- Two of these hold a toy's removable cage on its deck. A child pulls them out by hand to change the cells, then pushes them back.
- Depths are from the top face of the cage's sleeve. From 0 to 17.4 mm the bore is in the cage, 4.5 mm wide at the top and 4.15 at the bottom.
- From 17.4 to 30.4 mm it is in the deck, narrowing from 3.6 to 3.35 mm, and opens on the deck's underside.
- A flywheel spins 34.2 mm down; stay at least 1 mm above it.
- The pair must hold the 190 g toy when it is lifted by its cage, yet each must come out at a pull of 30 N or less.
- The sleeve's top is 7.3 mm across, with free space above.
- 400,000 a year.

Holding on and letting go are both settled at the tip. It is split for 8 mm, and its two prongs carry a barb 4 mm across that closes through the 3.35 mm bore and springs out below the deck. The barb's upper side is a ramp of 55 degrees, so a pull closes the prongs again. I expect release at 10 to 25 N, to be tested; the toy's weight is only 1.9 N.

A collar 4 mm across fills the cage's bore and locates it. Below it the shank is 3.2 mm. The tip ends 32.4 mm down, 1.8 mm above the flywheel.

The head is a 6 mm flange with a flat grip 2.4 mm thick, standing 5 mm high for two fingers. ABS, injection moulded: the split and the slot that cores out the collar both run straight across the pin, so the two mould halves form them without slides.

The part in CadQuery (millimetres):

```python
"""Top pin."""

import cadquery as cq

wall = 1.5
play = 0.1  # on each side of a moulded fit
base_z = 48.5
base_h = 4
post_h = 11
deck_z = base_z - base_h + 2 * post_h
pin_d = 3.2
top_head = (6, 1.1, 5)
blade_t, blade_blend = 2.4, 1.2
barb_d, barb_w, tip_l = 4, 2, 1.7
barb_margin, pull_ramp = 0.25, 0.28  # room behind the barb; the top pins' ramp of 55 degrees, which lets go at a pull of 10 to 25 N
split_w, split_l = 1, 8  # the prongs bend by 2% on their way in
bay_side_h = 11.5
cap_top = 95.4


def pair(x, y):
    return [(-x, y), (x, y)]


reach = cap_top - deck_z + wall
collar = cap_top - deck_z - bay_side_h
head = top_head
ramp = pull_ramp

head_d, head_h, grip_h = head
catch = -reach - barb_margin

grip = (
    cq.Workplane("XY")
    .box(blade_t, head_d - 0.4, grip_h, centered=(True, True, False))
    .edges("|X")
    .fillet(0.9)
    .faces("<X or >X")
    .edges()
    .fillet(0.5)
)

section = [
    (0, head_h + 0.3),
    (head_d / 2, head_h),
    (head_d / 2, 0),
    (barb_d / 2, 0),
    (barb_d / 2, 1 - collar),
    (pin_d / 2, 0.5 - collar),
    (pin_d / 2, catch),
    (barb_d / 2, catch - ramp),
    (barb_d / 2, catch - 0.5),
    (pin_d / 2 - play, catch - tip_l),
    (0, catch - tip_l),
]
shaft = (
    cq.Workplane("XZ")
    .polyline(section)
    .close()
    .revolve(360, (0, 0, 0), (0, 1, 0))
    .edges("%CIRCLE")
    .edges(">Z")
    .fillet(0.5)
)

# The grip blends into the flange on both sides
blend = (
    cq.Workplane("XZ")
    .center(0, head_h + blade_blend / 2)
    .rect(blade_t + 2 * blade_blend - play, blade_blend)
    .extrude(head_d / 2, both=True)
    .cut(
        cq.Workplane("XZ")
        .pushPoints(pair(blade_t / 2 + blade_blend - play / 2, head_h + blade_blend + play))
        .circle(blade_blend)
        .extrude(head_d, both=True)
    )
    .intersect(cq.Workplane("XY").circle(head_d / 2 - 0.35).extrude(grip_h))
)

flats = (
    cq.Workplane("XY", origin=(0, 0, catch))
    .pushPoints([(0, s * (barb_w + barb_d) / 2) for s in (-1, 1)])
    .rect(2 * barb_d, barb_d)
    .extrude(-tip_l)
)

# The split, and a slot that cores the collar out
split = (
    cq.Workplane("XZ")
    .center(0, catch - tip_l)
    .slot2D(2 * split_l, split_w, 90)
    .extrude(pin_d, both=True)
)
core = (
    cq.Workplane("XZ")
    .center(0, 0.4 - collar / 2)
    .slot2D(collar - 1.4, split_w, 90)
    .extrude(pin_d, both=True)
)

result = grip.union(shaft).union(blend).cut(flats).cut(split).cut(core)
```
